- Job: takes the torque of a small pinion and turns a cleaning pad's wheel. Datum: pad axis, glass at z = 0; mm.
- Lower bearing: 12 bore, z 15.5 to 20.5. Upper bearing: 8 bore, z 33.6 to 38.6.
- Pinion: 11 teeth, module 1, 20 degrees, profile shift +0.4, axis 30.5 away, free for meshing from z 22.4 to 31.
- A worm wheel passes above z 31, to within 11.5 of the pad axis.
- Wheel: socket 8.85 to 8.95 square, open upward, floor at z 9.4. Its nose meets the lower bearing's inner ring from below. A 2.9 x 13 thread-forming screw enters from below, its head at z 6.9.
- Case: radius 26.3, from z 22 to 38.6.
- Load: 1.8 N m at 70 rpm, 2.4 peak, both ways; thrust 61 N toward the upper bearing.
- PTFE grease. The pinion must turn 4.55 times as fast.
- Needed: 200,000 a year.

Gear, shaft and drive lug are one moulding, so no joint between them can slip. At 200,000 a year, moulded teeth save a cutting step. I choose PA6-GF30 for strength.

Fifty teeth give the ratio of 4.55, and a shift of -0.4 keeps the centres at 30.5 mm. At 1.8 N m the teeth carry 1.8 / 0.025 = 72 N, or 72 / (8 x 1 x 0.35) = 26 MPa over their 8 mm width. The web behind them is 2.4 mm thick.

The lug is an 8.8 mm square, about 0.16 mm loose in its socket. At the 2.4 N m peak it sees roughly 2,400 / (0.208 x 8.7³) = 18 MPa in shear. The screw carries no torque; it clamps the lower bearing against a shoulder. A second shoulder passes the thrust to the upper bearing.

The shaft is cored from above with a 5 mm hole, so that its middle is not solid. It is still thick: 4.6 mm of wall stays round the hub below the web, and 4.9 mm at the foot of the lower bearing's seat, twice the web's 2.4 mm. Both can sink, so the mould should be gated at the hub and packed until the gate freezes, and the seat's diameter and roundness measured on the first mouldings.

CAD program (FreeCAD, mm):

```python
"""Spindle. Output gear and shaft, with the wheel's square lug; the wheel's screw clamps the lower bearing against its shoulder."""

import math
import FreeCAD as App
import Part
from FreeCAD import Vector

DRAFT, FINE_DRAFT = 1.0, 0.6
WALL = 2.0
PILOT_D = 2.3
WHEEL_SEAT_Z = 7.4
LUG = 8.8
LUG_R = 1.4
FLOOR_Z = 15.5
PRESSURE_ANGLE = 20
MODULE = 1
SHIFT = 0.4
GEAR_TEETH = 50
GEAR_BACKLASH = 0.15
IDLER_ANGLE = 45
MAIN_BEARING = (12, 14.9, 21, 5)
TOP_BEARING = (8, 10.6, 16, 5)
GEAR_Z = (22.5, 30.5)
CEILING_Z = 38.6
TOP_BEARING_Z = CEILING_Z - TOP_BEARING[3]


def oblong(length, width, r, z):
    x, y = length / 2 - r, width / 2 - r
    arcs = []
    for k, centre in enumerate(((x, y), (-x, y), (-x, -y), (x, -y))):
        arcs.append([Vector(*polar(r, 90 * k + a, centre), z) for a in (0, 45, 90)])
    edges = []
    for k, arc in enumerate(arcs):
        edges.append(Part.Arc(*arc).toShape())
        edges.append(Part.makeLine(arc[-1], arcs[(k + 1) % 4][0]))
    return Part.Wire(edges)


def section(*points):
    """Half a section through the Z axis, from corners (r, z)."""
    corners = [Vector(r, 0, z) for r, z in points]
    return Part.Face(Part.makePolygon(corners + corners[:1]))


def lean(height, draft=DRAFT):
    """What a wall of that height gains by its draft."""
    return abs(height) * math.tan(math.radians(draft))


def post(d, root, tip):
    """A drafted boss or core pin that is d across at its tip."""
    return Part.makeCone(d / 2 + lean(tip - root), d / 2, abs(tip - root), Vector(0, 0, root), Vector(0, 0, tip - root))


def pilot(mouth, floor, d=PILOT_D):
    """The cored hole of a thread-forming screw, d across at its mouth."""
    return Part.makeCone(d / 2, d / 2 - lean(floor - mouth, FINE_DRAFT), abs(floor - mouth), Vector(0, 0, mouth), Vector(0, 0, floor - mouth))


def polar(r, angle, centre=(0, 0)):
    return (centre[0] + r * math.cos(math.radians(angle)), centre[1] + r * math.sin(math.radians(angle)))


def edges_at(part, *heights):
    return [e for e in part.Edges if any(abs(e.CenterOfMass.z - z) < 1e-4 for z in heights)]


def gear_outline(module, teeth, backlash, shift=0, helix=0):
    """Involute teeth with round roots, and a gap on the X axis."""
    normal, stretch = math.radians(PRESSURE_ANGLE), 1 / math.cos(math.radians(helix))
    alpha, pitch = math.atan(stretch * math.tan(normal)), stretch * module * teeth / 2
    base, root, tip = pitch * math.cos(alpha), pitch + (shift - 1.25) * module, pitch + (shift + 1) * module
    foot, space = root + 0.2 * module, stretch * module * (math.pi / 2 - 2 * shift * math.tan(normal)) + backlash
    involute = lambda a: math.tan(a) - a
    gap = lambda r: math.degrees(space / 2 / pitch + involute(math.acos(min(base / r, 1))) - involute(alpha))
    edges = []
    for k in range(teeth):
        a, b = 360 / teeth * k, 360 / teeth * (k + 1)
        up = [polar(r, a + gap(r)) for r in (foot, (foot + tip) / 2, tip)]
        down = [polar(r, b - gap(r)) for r in (tip, (foot + tip) / 2, foot)]
        arcs = (up, (up[-1], polar(tip, (a + b) / 2), down[0]), down, (down[-1], polar(root, b), polar(foot, b + gap(foot))))
        edges += [Part.Arc(*[Vector(x, y, 0) for x, y in points]).toShape() for points in arcs]
    return Part.Face(Part.Wire(edges))


SPINDLE_TOP, SPINDLE_BORE = CEILING_Z - 0.2, 4.6

tip, main, top, shoulder = WHEEL_SEAT_Z + WALL + 0.3, MAIN_BEARING[0] / 2 - 0.01, TOP_BEARING[0] / 2 - 0.01, FLOOR_Z + MAIN_BEARING[3]
(low, high), rim, lower_hub, upper_hub = GEAR_Z, MODULE * GEAR_TEETH / 2 - 4.4, main + 0.9, top + 1.1
under, over = (low + high) / 2 - 1.2, (low + high) / 2 + 1.2

outline = gear_outline(MODULE, GEAR_TEETH, GEAR_BACKLASH, -SHIFT).translated(Vector(0, 0, low))
part = outline.rotated(Vector(0, 0, 0), Vector(0, 0, 1), IDLER_ANGLE).extrude(Vector(0, 0, high - low))
part = part.cut(post(2 * rim, high, over))
part = part.cut(post(2 * rim, low, under))
shaft = section((0, FLOOR_Z + 0.3), (main - 0.3, FLOOR_Z + 0.3), (main, FLOOR_Z + 0.7), (main, shoulder), (lower_hub, shoulder), (lower_hub + 0.08, under), (upper_hub + 0.1, over), (upper_hub, TOP_BEARING_Z),
                (top, TOP_BEARING_Z), (top, SPINDLE_TOP - 0.4), (top - 0.3, SPINDLE_TOP), (0, SPINDLE_TOP)).revolve(Vector(0, 0, 0), Vector(0, 0, 1), 360)
part = part.fuse(shaft).removeSplitter()
part = part.makeFillet(0.8, edges_at(part, under, over))
lug = Part.makeLoft([oblong(LUG + d, LUG + d, LUG_R, z) for d, z in ((-0.8, tip), (-0.1, tip + 0.5), (0, FLOOR_Z + 0.3))], True, True)
part = part.fuse(lug).removeSplitter()
part = part.cut(pilot(SPINDLE_TOP, FLOOR_Z + 2.6, SPINDLE_BORE + 0.4))
part = part.cut(pilot(tip, FLOOR_Z + 3))

result = part
Part.show(result)
```
